Small slot sensors are clamped to an aluminium rail by a nut that slides in the rail's channel until the position is set. The channel is 14.5 mm wide and 5.5 mm high under lips 1.5 mm thick, with a 10.5 mm mouth; centred on that mouth, the sensor's tab is 3 mm thick and 7 mm long, with two M3 screws, 8 mm long, set 3.5 mm to each side. The sensors weigh a few grams and stand still, in a dusty hall, and 900 nuts are used a year.

Both screws need a thread that will stand repeated adjustment, so the nut is mild steel, laser-cut, tapped in a jig and zinc plated against rust.

It is 13.6 mm wide. That slides in the channel with 0.45 mm at each side and catches each lip by about 1.5 mm. Along the rail it is 7 mm long, no longer than the sensor's tab, so neighbouring sensors can stand close. The corners have 1 mm radii.

The thickness is 3 mm, six turns of M3 thread. After the tab and the lip, 3.5 mm of each screw is left: it fills the nut and stands out 0.5 mm, well clear of the channel's floor.

CAD program (build123d, mm):

```python
"""Sensor nut."""

from dataclasses import dataclass
from build123d import *

tab_l = 7
sensor_pitch = 7
slide_nut_w, slide_nut_t = 13.6, 3
COARSE = {2.5: 0.45, 3: 0.5, 4: 0.7, 5: 0.8, 6: 1}
PZ = (0, 0, 1)


@dataclass
class Holes:
    """Like holes that open on one face: drilled, tapped or reamed, with a countersink or a counterbore (diameter, depth)."""

    name: str
    kind: str
    d: float
    depth: float
    face: tuple
    at: list
    through: bool = False
    sink: float = 0
    seat: tuple = ()
    run: float = 0  # the drilled depth, where it is not the usual one

    @property
    def pitch(self):
        return COARSE[self.d]

    @property
    def drill_d(self):
        return round(self.d - {"drill": 0, "ream": 0.2}[self.kind] if self.kind != "tap" else self.d - self.pitch + 0.001, 1)

    @property
    def drill_depth(self):
        return self.run or self.depth + (0 if self.through or self.kind == "drill" else 1 if self.kind == "ream" else 2.5 * self.pitch)

    def places(self, lift=0):
        """Where a screw or pin sits in each hole, so far above the face."""
        return [Location(Plane(at, z_dir=self.face)) * Pos(0, 0, lift) for at in self.at]


def grid(xs, ys, zs):
    return [(x, y, z) for x in xs for y in ys for z in zs]


def pair(offset):
    return (-offset, offset)


slide_nut_taps = Holes("sensor threads", "tap", 3, slide_nut_t, PZ, grid([0], pair(sensor_pitch / 2), [0]), True)


def oblong(u0, u1, v0, v1, r=0):
    return [(u0, v0, r), (u1, v0, r), (u1, v1, r), (u0, v1, r)]


def outline(points):
    """A sketch through corners (u, v), or (u, v, radius) where they are rounded."""
    turn = sum(a[0] * b[1] - a[1] * b[0] for a, b in zip(points, [*points[1:], points[0]]))
    with BuildSketch() as sketch:
        Polygon(*[p[:2] for p in (points if turn > 0 else points[::-1])], align=None)
        for u, v, radius in (p for p in points if len(p) == 3 and p[2]):
            fillet(sketch.vertices().sort_by_distance((u, v, 0))[0], radius)
    return sketch.sketch


def spun(profile):
    """A solid of revolution about z from its (radius, z) profile."""
    with BuildPart() as solid:
        revolve(Plane.XZ * outline(profile), Axis.Z)
    return solid.part


def cut_holes(*patterns):
    """Cuts hole patterns into the part that is being built."""
    for holes in patterns:
        r, core = holes.d / 2, holes.drill_d / 2
        sink = holes.sink / 2 or (r + 0.3 if holes.kind == "ream" else 0)
        mouth = [(holes.seat[0] / 2, 0), (holes.seat[0] / 2, -holes.seat[1]), (r, -holes.seat[1])] if holes.seat else [(sink, 0), (r, r - sink)] if sink else [(r, 0)]
        point = [(0, -holes.depth)] if holes.through else [(core, -holes.depth), (core, -holes.drill_depth), (0, -holes.drill_depth - 0.6 * core)]
        with Locations(*holes.places()):
            add(spun(list(dict.fromkeys([(0, 0), *mouth, (r, -holes.depth), *point]))), mode=Mode.SUBTRACT)


def slide_nut_outline():
    return oblong(*pair(tab_l / 2), *pair(slide_nut_w / 2), 1)


with BuildPart() as nut:
    extrude(outline(slide_nut_outline()), -slide_nut_t)
    cut_holes(slide_nut_taps)

result = nut.part
```
